Twenty lifting magnets a year need a top that leads the flux from three cores to the outer shell and also carries the load. The shell is 760 × 1,060 mm inside; the cores, each 500 × 60 mm with the long side across the shell, join the underside on the centre line and 350 mm to either side, and reach about 0.6 T. From the centre (x across, y along), load rings with M24 studs 24 mm long stand at (±210, ±280) and pull with up to 9 kN each; a cable socket at (−40, 75) needs room for its leads below and four M6 screws 30 mm off in x and y, an M6 earth screw goes at (60, 75), and resin is later poured in from above.

One plate does both jobs, magnetic and mechanical. It is S235, a low-carbon steel that carries flux well and welds to shell and cores.

At 25 mm thick its rim has 2 × (760 + 1,060) × 25 = 91,000 mm² for the flux to leave by. The three cores bring it through 90,000 mm², so on average the plate is worked no harder than they are. The same thickness holds all 24 mm of the M24 studs, and 9 kN is little for such a thread.

The plate fills the shell exactly, 760 × 1,060 mm with square corners, so it can be welded all round. It is laser-cut and tapped.

A 50 mm hole under the socket takes the joints and slack of the leads, and resin is poured through it. Air leaves by the open M24 holes. The socket's M6 threads are blind, 13 mm deep, and so cannot leak.

CAD program (FreeCAD, mm):

```python
"""Magnet yoke."""

import math

import FreeCAD as App
import Part
from FreeCAD import Vector

BEAM_L = 5100
MAGNET = (800, 1100, 115)
SHELL_T = 20
YOKE_T = 25
ROOM = (MAGNET[0] - 2 * SHELL_T, MAGNET[1] - 2 * SHELL_T)
HANGERS = (420, 560)
MAGNET_PLUG_AT = (-40, 75)
PLUG_SCREWS = (60, 60)
PLUG_POCKET = 50
YOKE_EARTH = (60, 75)
COARSE = {4: 0.7, 5: 0.8, 6: 1, 8: 1.25, 10: 1.5, 12: 1.75, 16: 2, 20: 2.5, 24: 3}
DOWN = Vector(0, 0, -1)


def grid(x, y):
    return [(i * x / 2, j * y / 2) for i in (-1, 1) for j in (-1, 1)]


def holes(points, d):
    """Holes straight through a plate that lies in XY."""
    return [Part.makeCylinder(d / 2, 2 * BEAM_L, Vector(x, y, -BEAM_L)) for x, y in points]


def blind_threads(places, d, depth, pitch=None):
    """Tapped holes down -z of each place, drilled three pitches deeper."""
    pitch = pitch or COARSE[d]
    core, floor = round(d - pitch + 0.001, 1) / 2, depth + 3 * pitch
    tools = []
    for place in places:
        tools += [
            Part.makeCylinder(d / 2, depth, place, DOWN),
            Part.makeCylinder(core, floor, place, DOWN),
            Part.makeCone(core, 0, core / math.tan(math.radians(59)), place + DOWN * floor, DOWN),
        ]
    return tools


def plate(x, y, t):
    return Part.makeBox(x, y, t, Vector(-x / 2, -y / 2, 0))


PLUG_BOLTS = [(MAGNET_PLUG_AT[0] + x, MAGNET_PLUG_AT[1] + y) for x, y in grid(*PLUG_SCREWS)]

part = plate(*ROOM, YOKE_T)
part = part.cut(holes(grid(*HANGERS), 24))
part = part.cut(holes([MAGNET_PLUG_AT], PLUG_POCKET))
part = part.cut(blind_threads([Vector(x, y, YOKE_T) for x, y in PLUG_BOLTS], 6, 13))
part = part.cut(holes([YOKE_EARTH], 6))

result = part.removeSplitter()
Part.show(result)
```
